A rocking lever draws the thread that lifts an automaton's finger. It works indoors at hand speed, 200 a year.

Positions are from its pivot, (rearward, up) in mm, with the lever at its lowest. From there it swings up 49.5°.

- Pivot: a fixed 3 mm wooden stud, on which it turns.
- Connecting rod: on a 3 mm wooden stud fixed in the lever at (16.6, -3.6), pushing down with up to 24 N. The stud has 5 mm to spare for its seat.
- Thread: through a bought screw eye centred at (26.7, -9.3), pulling almost straight up with up to 14 N. The eye is of 1.5 mm wire with a 3 mm bore and 5.6 mm of thread. Its middle stands 5.4 mm above its seat.
- A crank arm in the same plane sweeps 11 mm round (14, 29.3).
- A shaft sweeps 4.7 mm round (14, -23.3).
- The front cover is 7 mm ahead of the pivot.

The rod's stud asks for a 5 mm seat, and the screw eye needs an edge thick enough to hold it. Laser-cut 5 mm plywood gives both, with 1.75 mm of wood on each side of the eye's thread.

Two 8 mm bars leave the pivot, one to the rod's stud and one to the eye. Between stud and eye the bending is about 14 × 10 = 140 N mm, or 3 MPa in an 8 × 5 mm section.

The eye screws into a heel that turns up at the lever's end. At the lowest position, where the pull is greatest, the thread is within 20° of the shank, so it mostly pulls the screw straight. Over 5.6 mm of thread that is 14 / (π × 1.5 × 5.6) = 0.5 MPa. A 1 mm pilot, 6.5 mm deep, guards against splitting. The heel is 8.5 mm deep, so the pilot stays inside it.

The pivot hole is 3.3 mm to turn freely. The stud's is 3.05 mm for glue.

The model, in build123d:

```python
"""Lever. The origin is its pivot, x runs rearward and y up. It is drawn 27.4 degrees above its lowest position."""

import math
from build123d import *

THICK_PLY = 5
BAR_W = 8
LEVER_PIN = (17, 15)  # radius and angle
STUD = (3, 8.5, 6, 1.5)  # shank and head, each across and long
STUD_SEAT = STUD[0] + 0.05
STUD_BEARING = STUD[0] + 0.3
EYE_WIRE = 1.5  # screw eye 1.5 x 8
EYE_SHANK = 8
EYE_THREAD = 5.6
EYE_BORE = 3
EYE_PILOT = (1, 6.5)
EYE_HEIGHT = EYE_SHANK - EYE_THREAD + EYE_WIRE + EYE_BORE / 2
EYE_AT = (28, 4)  # the middle of the eye, from the lever's pivot
EYE_AIM = 98  # the eye stands up from the lever's end, so that the tendon pulls along its shank
LEVER_END = (2.5, 4.5)  # under the eye's seat: where the lever's arm arrives, and the middle of its round heel


def polar(radius, angle):
    return Vector(radius, 0).rotate(Axis.Z, angle)


def patch(x0, x1, y0, y1, mode=Mode.ADD):
    with Locations(((x0 + x1) / 2, (y0 + y1) / 2)):
        Rectangle(abs(x1 - x0), abs(y1 - y0), mode=mode)


def holes(places, diameter):
    with Locations(*places):
        Circle(diameter / 2, mode=Mode.SUBTRACT)


def bar(start, end, width):
    """A strip with round ends about two points."""
    start, end = Vector(start), Vector(end)
    with Locations(Location((start + end) / 2, bearing(end - start))):
        SlotCenterToCenter((end - start).length, width)


def bearing(way):
    return math.degrees(math.atan2(way.Y, way.X))


EYE_SEAT = Location(Vector(EYE_AT) - polar(EYE_HEIGHT, EYE_AIM), EYE_AIM)  # x runs up the eye's shank
EYE_FOOT = EYE_SEAT * Pos(Z=THICK_PLY / 2) * Rot(Y=90)

knee, heel = (EYE_SEAT.position - polar(depth, EYE_AIM) for depth in LEVER_END)
with BuildPart() as lever:
    with BuildSketch():
        bar((0, 0), knee, BAR_W)
        bar(EYE_SEAT.position, heel, BAR_W)
        with Locations(EYE_SEAT):
            patch(0, BAR_W, -BAR_W / 2, BAR_W / 2, Mode.SUBTRACT)
        bar((0, 0), polar(*LEVER_PIN), BAR_W)
        holes([(0, 0)], STUD_BEARING)
        holes([polar(*LEVER_PIN)], STUD_SEAT)
    extrude(amount=THICK_PLY)
    with BuildSketch(Plane(EYE_FOOT)):
        Circle(EYE_PILOT[0] / 2)
    extrude(amount=-EYE_PILOT[1], mode=Mode.SUBTRACT)

result = lever.part
```
